- Coloured skin on a robot's cast elbow housing; it takes scuffs from cartons and can be replaced.
- Housing: a barrel Ø194, left as cast, so its diameter varies a little.
- Datum: the barrel's capped end. Full diameter runs from there to 230 mm.
- A branch, Ø186, leaves one side at 138 mm.
- The cap on the end has a rim of Ø198.3, which the skin should meet flush.
- Four M4 button screws hold the cap, radially through the housing, 7 mm from the end, at 45° to the branch.
- 200 a year.

The skin has to follow a cast barrel whose size isn't exact, so it is a springy sheet and not a turned ring. I use 2 mm 5052-H32, which rolls without cracking, laser cut flat, rolled to Ø194.3 inside and painted. Its outside then comes to 198.3, flush with the cap.

A full ring 24 mm wide runs round the capped end, 21 mm clear of the branch. It has a slit of about 3.5 mm on the branch side, where it can open or close on the casting. From the ring a half shell of 176° covers the side away from the branch, down to 228 mm.

The cap's own screws hold it, so it needs no fixings of its own. Their holes are slots, 8 mm long round the barrel, so they still line up when the ring springs.

CAD program (CadQuery, mm):

```python
"""Elbow sleeve. A half shell opposite the branch, with a slit ring at the capped end.
The capped end is up, at z = 246, and the brief's distances run down from there; the branch points along +X."""

import cadquery as cq

CLEAR = {2: 2.4, 3: 3.4, 4: 4.5, 5: 5.5, 6: 6.6, 8: 9, 10: 11, 12: 13.5}
HOUSING_D, HOUSING_END = 194, 246
CAP_SCREW_Z = 7
SLEEVE_T, SLEEVE_GAP = 2, 0.15
SLEEVE_SLIT, SLEEVE_SLOT = 2, 8  # degrees, mm: open at the branch, it springs to the casting's size
START, RING, WRAP = 18, 24, 176

sleeve_d = HOUSING_D + 2 * (SLEEVE_GAP + SLEEVE_T)


def shell(z0, z1, wrap):
    """A part of the sleeve's wall, wrapped by so many degrees around -X."""
    return (
        cq.Workplane("XZ")
        .moveTo(sleeve_d / 2 - SLEEVE_T, z0)
        .lineTo(sleeve_d / 2, z0)
        .lineTo(sleeve_d / 2, z1)
        .lineTo(sleeve_d / 2 - SLEEVE_T, z1)
        .close()
        .revolve(wrap, (0, 0, 0), (0, 1, 0))
        .rotate((0, 0, 0), (0, 0, 1), 180 - wrap / 2)
    )


sleeve = shell(HOUSING_END - RING, HOUSING_END, 360 - SLEEVE_SLIT).union(
    shell(START, HOUSING_END - RING, WRAP)
)

# each slot runs through both sides of the ring
slot = (
    cq.Workplane("XZ", origin=(0, 0, HOUSING_END - CAP_SCREW_Z))
    .slot2D(SLEEVE_SLOT, CLEAR[4])
    .extrude(sleeve_d, both=True)
)
for angle in (45, 135):
    sleeve = sleeve.cut(slot.rotate((0, 0, 0), (0, 0, 1), angle))

result = sleeve
```
